Drips and small items fall through the ring-shaped gap round a robot's turntable, 390 to 393 mm from its centre, and must not reach the battery and two motor drives below the rear of it. The battery's top is 199 mm above the floor and reaches 119 mm to each side; the drives reach 244 mm. Four posts with M4 threads end 216 mm up, at 345 and 385 mm behind the centre and 251 mm to each side. A lifting frame moves up and down as far back as 290 mm. The cover's inside slopes down to about 230 mm above the floor at 480 mm from the centre. One per robot, 1,000 a year.

The gap's arc runs from 391 mm behind the centre to about 300 mm at the outer posts, so a straight channel can catch all of it over the electrics. It spans 297 to 406 mm behind the centre and is 520 mm long. That leaves 7 mm to the lifting frame, and the open ends shed water outside the drives.

Its lips rise 11 mm from the posts' tops, which keeps about 3 mm to the cover at the outer corners. I fold it from 1.5 mm 5052 aluminium, which bends to a radius of one thickness and doesn't rust where water stands. Some will stand, since the channel lies level. Four 4.5 mm holes take the screws.

The part in build123d (millimetres):

```python
"""Rear gutter. The origin is on the turntable's axis, level with the posts' tops, 216 above the floor; +x is forward."""

from build123d import *

SHEET = 2
GUTTER_T = 1.5
GUTTER_LIP = 11
REAR_GUTTER = ((-405, -298), 260)
REAR_GUTTER_POSTS = [(-385, 251), (-345, 251)]


def both_sides(points):
    """Half an outline and its image in the x axis."""
    return points + [(x, -y) for x, y in reversed(points)]


def holes(points, d, top=150, depth=300):
    """Holes along z in the part that is being built, through unless top and depth are given."""
    with Locations(*[(x, y, top - depth / 2) for x, y in points]):
        Cylinder(d / 2, depth, mode=Mode.SUBTRACT)


def folded(path, thickness=SHEET):
    """The section of a sheet folded along the corners of its middle line, with one thickness as the inner radius."""
    with BuildSketch() as s:
        with BuildLine():
            FilletPolyline(*path, radius=1.5 * thickness)
        trace(line_width=thickness)
    return s.sketch


def gutter_path(lips):
    return [(lips[0], GUTTER_LIP), (lips[0], GUTTER_T / 2), (lips[1], GUTTER_T / 2), (lips[1], GUTTER_LIP)]


def gutter(lips, half, posts):
    """Catches what falls through the gap round the plate, and sheds it beside the electrics."""
    with BuildPart() as p:
        extrude(Plane.XZ * folded(gutter_path(lips), GUTTER_T), amount=half, both=True)
        holes(both_sides(posts), 4.5)
    return p.part


result = gutter(*REAR_GUTTER, REAR_GUTTER_POSTS)
```
